Torque passes from a quadcopter's thin rotor shaft to its propeller through this coupling, at up to 8 mN m and 5,700 rpm, with 0.56 N of lift pulling on it. Heights are in mm above the flange of the upper shaft bearing, 4.7 across, on which the coupling rests when the rotor stands still: the shaft's knurled end, 1.4 in diameter, reaches to 4.0, and the propeller has a hexagonal socket 3.6 across flats from 0.9 to 8.3, closed by a floor 0.9 thick. A 1.4 x 4 thread-forming screw through that floor holds the propeller, which owners change after crashes. We need 400,000 a year.

A hexagon 3.5 mm across flats slides into the socket with 0.1 mm of play and carries the torque, so the screw only has to clamp. Its top, at 8.3 mm, bears against the propeller's floor.

From below, a 1.32 mm bore presses onto the 1.4 mm knurl. It is 4.0 mm deep, and its floor meets the shaft's end, so pressing home sets the rotor's end play. From above, a 1.1 mm pilot 3.6 mm deep takes 3.1 mm of screw. That leaves 0.7 mm of solid plastic between the two holes and about 1.1 mm of wall beside the bore.

A base 4.6 mm across and 0.8 mm thick rests on the bearing's flange. Acetal slides well there and is tough enough for both the press fit and the screw. Injection moulding forms hexagon, bore and pilot along one axis.

The model, in CadQuery:

```python
"""Hex drive."""

import math
import cadquery as cq

WALL = 0.9
SMALL_SCREW_L = 4
SMALL_PILOT_D = 1.1
GEAR_Z = 17
SHAFT_TIP_D = 1.4
SHAFT_L = 25
KNURL_GRIP = 0.08
SHAFT_Z = GEAR_Z + WALL
HEX_Z, HEX_AF, HEX_L, HEX_BASE_D, HEX_BASE = 38.9, 3.5, 8.3, 4.6, 0.8
HEX_BORE_L = SHAFT_Z + SHAFT_L - HEX_Z


def slope(degrees):
    return math.tan(math.radians(degrees))


drive = (
    cq.Workplane("XY")
    .polygon(6, HEX_AF / math.cos(math.radians(30)))
    .extrude(HEX_L)
    .faces(">Z")
    .edges()
    .chamfer(0.3)
)
drive = drive.union(cq.Workplane("XY").circle(HEX_BASE_D / 2).extrude(HEX_BASE))

# shaft bore with a tapered mouth
bore_r = (SHAFT_TIP_D - KNURL_GRIP) / 2
bore = (
    cq.Workplane("XZ")
    .polyline([
        (0, 0),
        (bore_r + 0.3 * slope(30), 0),
        (bore_r, 0.3),
        (bore_r, HEX_BORE_L),
        (0, HEX_BORE_L),
    ])
    .close()
    .revolve(360, (0, 0, 0), (0, 1, 0))
)
drive = drive.cut(bore)

# pilot of the propeller screw
pilot = (
    cq.Workplane("XY", origin=(0, 0, HEX_L))
    .circle(SMALL_PILOT_D / 2)
    .extrude(WALL - SMALL_SCREW_L - 0.5)
)
drive = drive.cut(pilot)

result = drive
```
